- A skirting for the right side of a traditional cabinet. It covers the foot of that side and takes kicks and vacuum cleaners.
- Datum: the feet of the corner posts, which stand on pads 5 above the floor.
- The cabinet's right face is flat, 350 from front to back. It is made up of a 50 post at each end and a hardwood rail, 25 thick, from 30 to 90 up. The rail can be reached from inside.
- The front skirting meets this one at 90 degrees on the front right corner, with the same section.
- The back end may not pass the cabinet's back.
- The lower edges of the doors pass 82 up as they swing, and must clear it.
- No fixing may show.
- The floor is damp-mopped; 300 needed a year.

Kicks and mop water rule out MDF, so this is a mahogany board, 70 high and 20 thick. It starts level with the posts' feet and so hangs 5 clear of the floor. Its upper edge stays 12 below the doors.

That edge is an ovolo of radius 10 between two steps of 2, which gives the traditional line. The profile is routed first, on a board left overlong, since the cutter would splinter the thin point of a finished mitre. The front end is then mitred at 45 degrees on the saw and the back end is cut square.

It is glued on, with two 4 mm screws from inside through the rail. Their pilots are 150 apart and 42 up, well within the rail's height. They are 2.8 wide and 16 deep, so 4 of wood remains in front and the face stays whole.

CAD program (OpenSCAD, mm):

```openscad
// Right plinth.

$fn = 96;

DEPTH = 350;
PAD_T = 5;
OVERHANG = 50;
PLINTH_T = 20;
PLINTH_H = 70;
PLINTH_R = 10;
PLINTH_STEP = 2;
PILOT_4 = 2.8;
PILOT_DEPTH = 16;
PLINTH_SCREW_Z = 47;
SIDE_SCREWS = [-75, 75];

length = DEPTH;
eps = 0.01;

// A board whose upper edge is an ovolo between two steps.
module plinth_section() {
    centre = [PLINTH_STEP + PLINTH_R - PLINTH_T, PLINTH_H - PLINTH_STEP - PLINTH_R];
    polygon(concat(
        [[0, 0], [0, PLINTH_H], [centre[0], PLINTH_H]],
        [for (a = [90 : 360 / $fn : 180]) centre + PLINTH_R * [cos(a), sin(a)]],
        [[-PLINTH_T, centre[1]], [-PLINTH_T, 0]]
    ));
}

// Plan of the board: mitred at the -x end, square at the other
module plan() {
    translate([0, 0, -eps])
        linear_extrude(PLINTH_H + 2 * eps)
            polygon([
                [-length / 2 + eps, eps],
                [length / 2, eps],
                [length / 2, -PLINTH_T - eps],
                [-length / 2 - PLINTH_T - eps, -PLINTH_T - eps]
            ]);
}

module pilots() {
    for (x = SIDE_SCREWS)
        translate([x, eps, PLINTH_SCREW_Z - PAD_T])
            rotate([90, 0, 0])
                cylinder(h = PILOT_DEPTH + eps, d = PILOT_4);
}

difference() {
    intersection() {
        rotate([90, 0, 90])
            linear_extrude(length + 2 * OVERHANG, center = true)
                plinth_section();
        plan();
    }
    pilots();
}
```
